Cold water drips from a rubber diaphragm, 178 mm across, onto a fast-moving drive below it, and a catcher is needed between them; heights here count from the underside of six foam pads, 22 mm across, which stand on a circle of 130 mm radius round the drive's vertical rod and are there to carry the catcher. The rod is 16 mm thick and can sway 3 mm any way; a collar on it, 44 mm across, comes down to +10 mm, the diaphragm's fold to about +6 mm at 50 mm radius, and the drive's fixed top stands at -17 mm. The rod stands on a neck 20 mm thick, which rises to -2 mm at the top of each stroke. The water leaves through a hose nipple with a 14 mm flange and a 6 mm bore, 45 mm to the left of the rod and 98 mm behind it, and 300 catchers are needed a year.

I make it a round dish with a hole for the rod, vacuum-formed from 2 mm ABS. Water doesn't harm ABS, the nipple can be solvent-welded to it, and the tool is cheap.

The 32 mm hole leaves 8 mm round the rod, against 3 mm of sway. Its edge is a cone that rises to about +3 mm, so water cannot run over it. The collar is wider than the hole even when it sways, so its drips land on the cone's outer slope.

From there the floor falls 3 mm towards a gutter between 98 and 118 mm radius, outside the diaphragm's edge. The nipple's hole lies in the gutter, at 108 mm. The gutter is level, so a film of water will stay in it.

The outer wall leans outwards by about 20 degrees, which frees the part from its tool. A flat rim out to 134 mm is bonded to the pads. The underside reaches -10 mm and clears the drive's fixed top by 7 mm at rest, or 4 mm at full sway. The neck under the rod stops 2 mm below the hole's edge and 6 mm inside it; at full sway it can enter the hole, and 3 mm is left beside it.

The part in build123d (millimetres):

```python
"""Drip pan. It roofs the drive: what drips from diaphragm and collar runs to its gutter.

The rod stands at x = y = 0, with +y to the rear. The pads' underside, from which the brief counts heights, lies at z = 255.
"""

from build123d import *

UP = (0, 0, 1)
DRIP = [(11, 260), (23, 248), (98, 245), (118, 245), (121, 253), (134, 253)]  # the drip pan's underside as (radius, z)
DRIP_T = 2
DRIP_HOLE = 32
HOSE = (8, 12)
OUTLET = (-45, 98, DRIP[2][1])


def at(point, way, across=None):
    return Plane(point, x_dir=across, z_dir=way).location


def strip(corners, t, radii=None):
    """Section of bent sheet: corners and radii lie on one face, the metal to its left."""
    with BuildSketch() as section:
        with BuildLine():
            FilletPolyline(*corners, radius=radii or 2 * t)
            offset(amount=t, side=Side.LEFT)
        make_face()
    return section.sketch


def holes(points, d, deep, way=UP):
    """Holes in the piece in hand, to that depth on both sides of each point."""
    with Locations(*[at(p, way) for p in points]):
        Cylinder(d / 2, 2 * deep, mode=Mode.SUBTRACT)


with BuildPart() as pan:
    with BuildSketch(Plane.XZ):
        add(strip(DRIP, DRIP_T))
    revolve(axis=Axis.Z)
    holes([(0, 0, DRIP[0][1])], DRIP_HOLE, 10)
    holes([OUTLET], HOSE[0] - 2, DRIP_T)

result = pan.part
```
